The sheet case of a wire feeder is open on one side, where a hand reaches in to thread the wire. Its rim there is the bare edge of 2 mm sheet. Design the frame that finishes and stiffens it.

Datum: the spool's axis; x to the right, z up, in the plane of the rim.
- The rim runs through (40, 189), (−178, 407), (−321, 364), (−349, 335) and (−227, −59). The frame is welded to it.
- A knob inside, turned by hand, comes within 42 mm of the sloping upper edge.
- Two M5 screws sit at (−220, 380) and (−279, 362), and a knurled M5 knob at (−335, 256), which is 10 mm outside the rim.
- Hire use: the edge gets knocked and leaned on.
- One for each cart, 150 a year.

Sheet on edge bends easily; a flat band welded square to it makes an angle section. So the bezel is an open frame of 2 mm DC01, 27 mm wide and wider toward the top of the back, that follows the sloping top, the crown and the back. It leaves 15 mm beside the inner knob for fingers. A wider band would stiffen more, but would crowd the hand.

It is cut by laser in one piece, so the corners have no joints. Outside they follow the case at 6 mm radius, and inside they are rounded to 16 mm, where a sleeve would catch. The inner corners of the band's two ends, at (21, 170) and (−201, −52), are rounded to 6 mm. The lower one stands free in the opening, where a square corner could catch a sleeve or cut a hand. The open edges are broken on the router before coating.

The knurled knob lies outside the rim, so a round tab of 34 mm grows from the band there and leaves almost 9 mm of metal round the hole. All three threads are clinch nuts in 6.4 mm holes.

The model, in build123d:

```python
"""Feeder bezel. The plane of the rim is y = -69 here; the frame lies on its open side, from there to y = -71."""

import math
from build123d import *

CLINCH_HOLE = 6.4
Y = Vector(0, 1, 0)
Z = Vector(0, 0, 1)


def sin(degrees):
    return math.sin(math.radians(degrees))


def cos(degrees):
    return math.cos(math.radians(degrees))


def tan(degrees):
    return math.tan(math.radians(degrees))


def polar(radius, degrees):
    return radius * cos(degrees), radius * sin(degrees)


def outline(points, plane=Plane.XY):
    """A face through (u, v) corners. A third number rounds its corner, or chamfers it if it is negative."""
    corners, spans = [Vector(p[0], p[1]) for p in points], []
    for k, (point, corner) in enumerate(zip(points, corners)):
        size = point[2] if len(point) > 2 else 0
        back, on = ((corners[(k + s) % len(corners)] - corner).normalized() for s in (-1, 1))
        half = back.get_angle(on) / 2
        run = size / tan(half) if size > 0 else -size
        crown = corner + (back + on).normalized() * (size / sin(half) - size) if size > 0 else None
        spans.append((corner + back * run, crown, corner + on * run))
    edges = []
    for (start, crown, end), following in zip(spans, spans[1:] + spans[:1]):
        if (end - start).length > 1e-6:
            edges.append(Edge.make_line(start, end) if crown is None else Edge.make_three_point_arc(start, crown, end))
        if (following[0] - end).length > 1e-6:
            edges.append(Edge.make_line(end, following[0]))
    face = Face(Wire(edges))
    return plane * (face if face.normal_at().Z > 0 else -face)


def beside(path, distance, radius=None):
    """The path moved to its left; with a radius, that of the path's own bends, the corners are rounded to suit."""
    points = [Vector(*p) for p in path]
    ways = [(b - a).normalized() for a, b in zip(points, points[1:])]
    moved = []
    for point, before, after in zip(points, ways[:1] + ways, ways + ways[-1:]):
        at = point + Z.cross(before + after) * (distance / (1 + before.dot(after)))
        turn = before.cross(after).Z
        moved.append((at.X, at.Y, radius - math.copysign(1, turn) * distance if radius and abs(turn) > 1e-9 else 0))
    return moved


def across_y(y):
    """The plane at that y, drawn in x and z; it faces -y."""
    return Plane.XZ.offset(-y)


def facing(way, points):
    return [Location(Plane(tuple(point), z_dir=way)) for point in points]


def pierce(places, d, thickness):
    """Holes that come with the outline: cut in the flat, printed, or in a bought part."""
    perforate(places, Face(Wire.make_circle(d / 2)), thickness)


def perforate(places, opening, thickness):
    tool = Pos(0, 0, -thickness - 0.2) * Solid.extrude(opening, Z * (thickness + 0.4))
    add([place * tool for place in places], mode=Mode.SUBTRACT)


def plug(place, d, depth, proud=0):
    """A cylinder under a place."""
    return place * Pos(0, 0, -depth) * Solid.make_cylinder(d / 2, depth + proud)


SHEET = 2  # cabinets, panels and cases
CASE_NEAR = -69
WALL_THICK = 5
BEZEL = 27
HOOD_TOP, HOOD_SLOPE, HOOD_LENGTH, HOOD_LIP = Vector(-178, 407), 45, 308, 42
CASE_BACK = [(-321, 364), (-349, 335), (-227, -59), (-175, -65)]
HOOD_FOOT = HOOD_TOP + Vector(*polar(HOOD_LENGTH, -HOOD_SLOPE))
CASE_HOOD = [tuple(HOOD_FOOT + Vector(*polar(HOOD_LIP, -HOOD_SLOPE - 90)))[:2], tuple(HOOD_FOOT)[:2], tuple(HOOD_TOP)[:2]]
CASE_BEND = 4
BEZEL_SCREWS, BEZEL_TAB, BEZEL_KNOB = [(-220, 380), (-279, 362)], (-330, 256), (-335, 256)


def on_wall(points, y=-WALL_THICK):
    return facing(-Y, [(x, y, z) for x, z in points])


def case_outline(inset):
    return beside(CASE_HOOD + CASE_BACK, inset, CASE_BEND + SHEET)


def bezel_screws():
    return on_wall([*BEZEL_SCREWS, BEZEL_KNOB], CASE_NEAR - SHEET)


# Inside, the bends are rounded to 16, and the corners at the band's two ends to 6
inner = [(x, z, 16 if size else 6) for x, z, size in beside(CASE_HOOD[1:] + [(-342, 358)] + CASE_BACK[2:3], BEZEL, 16)]
with BuildPart() as bezel:
    extrude(outline(case_outline(0)[1:-1] + inner[::-1], across_y(CASE_NEAR)), SHEET)
    add(plug(on_wall([BEZEL_TAB], CASE_NEAR - SHEET)[0], 34, SHEET))
    pierce(bezel_screws(), CLINCH_HOLE, SHEET)

result = bezel.part
```
